The pelvis of a two-legged robot needs a plate across it that ties its lengthwise plates to the corner posts. Datum: the robot's middle at hip-axis height, x to the left, z up.

- Posts: inner faces at x = ±114, three M3 screws each at z = −10, 0 and 10.
- Four lengthwise plates butt against its rear face at x = ±25 and ±83: M3 at z = ±10, and a 3 mm dowel at z = 0 that must slip in.
- A motor holder behind it: M3 at x = 34.5, z = 5 and 21.
- An eye for leads behind it: M3 at x = −58, z = ±10.
- An M3 screw that tightens a drive belt passes through at x = 77, z = 4.5.
- A hard landing on one leg pushes up with 150 N at x = 83 and 100 N at x = 25, or the same at x = −83 and −25.
- Low weight counts. Two are needed a year.

The loads are small and the holes many, so I laser-cut the plate from 5 mm 6061-T6 and make the small holes in a drill jig. Five millimetres is thin for M3 threads in the end faces: 1 mm stays on each side, which a jig can hold.

Only the left part carries the motor holder, whose upper screw is at z = 21. The plate is therefore 47 mm deep there, from −15 to 32, and tapers to 30 mm at the right end.

Five windows take out weight between the screw groups. The one next to the left post leaves strips of 6 and 7 mm. That post takes about (150 × 197 + 100 × 139) / 228 = 190 N. Shared by both strips over the 12 mm window, it bends the thinner one with 95 × 6 = 570 N mm, or 19 MPa. The middle window is harder on the plate: it is 36 mm long, and its lower strip is only 5 mm. The other 250 − 190 = 60 N cross it and bend that strip with 30 × 18 = 540 N mm, or 26 MPa, and the bending of the whole plate adds about 9 MPa. That makes 35 MPa, where 6061-T6 yields at about 276 MPa.

The dowel holes are 3.02 mm, so the plate slips onto pins that are fixed in its neighbours.

The part in CadQuery (millimetres):

```python
"""Cross plate. The windowed plate across the pelvis, deep at the end that carries the hip drive."""

import math
import cadquery as cq

PITCH = {2: 0.4, 3: 0.5, 4: 0.7, 5: 0.8, 6: 1.0}
CLEAR = {2: 2.4, 3: 3.4, 4: 4.5, 6: 6.6}
LEAD_IN = 0.4
PRESS = 0.02
PEG = 3
PEG_SLIP = PEG + PRESS
CAGE_X = 118
CAGE_Y = 143
POST_T = 4
IN_X = CAGE_X - POST_T
TRUSS_U = 30
TRUSS_ROWS = (-10, 0, 10)
TRUSS_T, TRUSS_SCREW_Z = 5, 10
TRUSS_IN = CAGE_Y - TRUSS_U - TRUSS_T / 2  # the inner face of a cross plate
SPINE_X = 22
HIP_PLATE_X = 80
PELVIS_T = 6
SADDLE_X = 34.5
SADDLE_Z = (5, 21)
GUIDE_X = -58
CENTRES, MOTOR_RISE = 86.2, 3  # the centres that this belt spans, and their slope
MOTOR_Z = CENTRES * math.sin(math.radians(MOTOR_RISE))
MOTOR_PLATE_T = 6
MOTOR_X = HIP_PLATE_X - MOTOR_PLATE_T


def outline(work, corners):
    """Draw the closed wire with corners (u, v) or (u, v, radius)."""
    points = [cq.Vector(*c[:2]) for c in corners]
    for k, (corner, p) in enumerate(zip(corners, points)):
        a, b = (points[k - 1] - p).normalized(), (points[(k + 1) % len(points)] - p).normalized()
        r, half = corner[2] if len(corner) > 2 else 0, math.acos(a.dot(b)) / 2
        start, end = p + a * (r / math.tan(half)), p + b * (r / math.tan(half))
        work = work.lineTo(start.x, start.y) if k else work.moveTo(start.x, start.y)
        if r:
            middle = p + (a + b).normalized() * (r / math.sin(half) - r)
            work = work.threePointArc((middle.x, middle.y), (end.x, end.y))
    return work.close()


def span(work, u0, u1, v0, v1, r=0):
    return outline(work, [(u0, v0, r), (u1, v0, r), (u1, v1, r), (u0, v1, r)])


def tapped(body, plane, points, m, depth):
    """Blind threads, with the tap drill three pitches deeper."""
    for d, deep in ((m, depth), (m - PITCH[m], depth + 3 * PITCH[m])):
        body = body.copyWorkplane(cq.Workplane(plane)).pushPoints(points).hole(d, deep)
    return body


TRUSS_SCREWS = [(s * (x + PELVIS_T / 2), z) for x in (SPINE_X, HIP_PLATE_X) for s in (-1, 1) for z in (-TRUSS_SCREW_Z, TRUSS_SCREW_Z)]
TRUSS_PEGS, JACK_SCREW = [(s * (x + PELVIS_T / 2), 0) for x in (SPINE_X, HIP_PLATE_X) for s in (-1, 1)], (MOTOR_X + MOTOR_PLATE_T / 2, MOTOR_Z)
SADDLE_SCREWS, GUIDE_SCREWS = [(SADDLE_X, z) for z in SADDLE_Z], [(GUIDE_X, z) for z in (-TRUSS_SCREW_Z, TRUSS_SCREW_Z)]

plate = cq.Workplane("XZ", origin=(0, -TRUSS_IN, 0))
plate = outline(plate, [(-IN_X, -15), (IN_X, -15), (IN_X, 32), (27, 32, 1.5), (27, 27, 1.5), (-28, 26, 20), (-56, 17, 20), (-IN_X, 15)])
plate = span(plate, -102, -89, -8, 8, 6)
plate = outline(plate, [(-77, -3, 2), (-56, -4, 10), (-32, -11, 3), (-32, 18, 3), (-56, 5, 10), (-77, 3, 2)])
plate = span(plate, -18, 18, -10, 20, 3)
plate = span(plate, 42, 72, -10, 26, 3)
plate = span(plate, 90, 102, -9, 25, 5)
plate = (
    plate.pushPoints(TRUSS_SCREWS + SADDLE_SCREWS + GUIDE_SCREWS + [JACK_SCREW])
    .circle(CLEAR[3] / 2)
    .extrude(TRUSS_T)
)

# peg bores, with their lead-ins on the inner face
plate = (
    plate.copyWorkplane(cq.Workplane("ZX", origin=(0, -TRUSS_IN, 0)))
    .pushPoints([(z, x) for x, z in TRUSS_PEGS])
    .cskHole(PEG_SLIP, PEG_SLIP + 2 * LEAD_IN, 90)
)

for s in (-1, 1):
    end = cq.Plane(origin=(s * IN_X, TRUSS_U - CAGE_Y, 0), xDir=(0, 1, 0), normal=(s, 0, 0))
    plate = tapped(plate, end, [(0, z) for z in TRUSS_ROWS], 3, 7)

result = plate
```
